Two short cross shafts in the robot's hand each need a housing for their bearings, and one design should serve both places. Distances run outward along the shaft from the wrist's centre line. The hand's casting has a 56 mm bore from 48 to 70, or from 53 where the hand swings, and a flat face at 70. In the place that doesn't swing, the bore goes on inward from 48 at only 51 mm, past the bevel gear. The shaft is 15 mm and runs in two 15 × 32 × 9 bearings. A bevel gear's back ends at 30, and a spacer starts at 76, with a gear from 84 on.

In one place the part also carries a 50 × 65 × 7 bearing from 35 to 42, on which the hand swings, with a 50 × 65 × 8 seal from 42 to 50. Allow 4 kN across that bearing. Oil must not pass between part and casting. That makes 3,000 a year.

Both shaft bearings should sit in one piece so that they line up whatever the casting does. I turn a sleeve from C45 bar. It reaches from 30 to 76 mm, as far as the gears allow, which puts the bearings at its two ends and the gears close to them. Between the two 32 mm seats the bore narrows to 27 and forms both shoulders.

Outside, the nose is 50 mm for the swing bearing and the seal's lip. Steel gives the lip a harder track than aluminium would. At 51 mm the nose steps up to a 55.96 mm register for the casting, with an O-ring groove in it. The 4 kN bends the nose by about 50 N m, under 5 MPa.

A flange 80 mm across and 6 thick lies on the casting's face, with four M5 screws on a 68 mm circle. Their heads end 3 mm short of the gear.

CAD program (CadQuery, mm):

```python
"""Bearing sleeve."""

import cadquery as cq

LEAD = 0.8
FIT = 0.04
CLEAR = {3: 3.4, 4: 4.5, 5: 5.5, 6: 6.6, 8: 9, 10: 11, 12: 13.5, 16: 17.5}
O_RING_GROOVE = {1.5: (1.25, 2), 2: (1.5, 2.8), 3: (2.5, 4)}
BEARINGS = {"6002": (15, 32, 9, 20.5), "6004": (20, 42, 12, 27), "6306": (30, 72, 19, 44), "6810": (50, 65, 7, 55), "6822": (110, 140, 16, 119), "GE40": (40, 62, 28, 53)}  # bore, outside, width, inner ring
SMALL_BEVEL = (15, 22, 30, 22)
HEAD_NEAR = -50
CASE_FLOOR = -70
SLEEVE_NOSE, SLEEVE_D, SLEEVE_FLANGE, SLEEVE_END = 50, 56, 80, 76


def groove_of(d, z, cord):
    """Place, root diameter and width of an O-ring's groove."""
    depth, width = O_RING_GROOVE[cord]
    return z - width / 2, d - 2 * depth, width


def sleeve_profile():
    start, nose, seat, rim, (_, bore, wide, _) = SMALL_BEVEL[2], SLEEVE_NOSE / 2, (SLEEVE_D - FIT) / 2, SLEEVE_FLANGE / 2, BEARINGS["6002"]
    outside = [(nose - LEAD, start), (nose, start + LEAD), (nose, 1 - HEAD_NEAR), (seat - LEAD, 1 - HEAD_NEAR), (seat, 1 - HEAD_NEAR + LEAD), (seat, -CASE_FLOOR), (rim, -CASE_FLOOR), (rim, SLEEVE_END)]
    inside = [(bore / 2 + 0.5, start), (bore / 2, start + 0.5), (bore / 2, start + wide), (13.5, start + wide), (13.5, SLEEVE_END - wide), (bore / 2, SLEEVE_END - wide), (bore / 2, SLEEVE_END - 0.5), (bore / 2 + 0.5, SLEEVE_END)]
    return outside + inside[::-1]


profile = sleeve_profile()
at, root, width = groove_of(SLEEVE_D, 62, 2)
groove = cq.Workplane("XY", origin=(0, 0, at)).circle(root / 2 + 10).circle(root / 2).extrude(width)

result = (
    cq.Workplane("XZ")
    .polyline(profile)
    .close()
    .revolve(360, (0, 0), (0, 1))
    .cut(groove)
    .faces(">Z")
    .workplane(origin=(0, 0, SLEEVE_END))
    .polarArray(68 / 2, 45, 360, 4)
    .hole(CLEAR[5], 7)
)
```
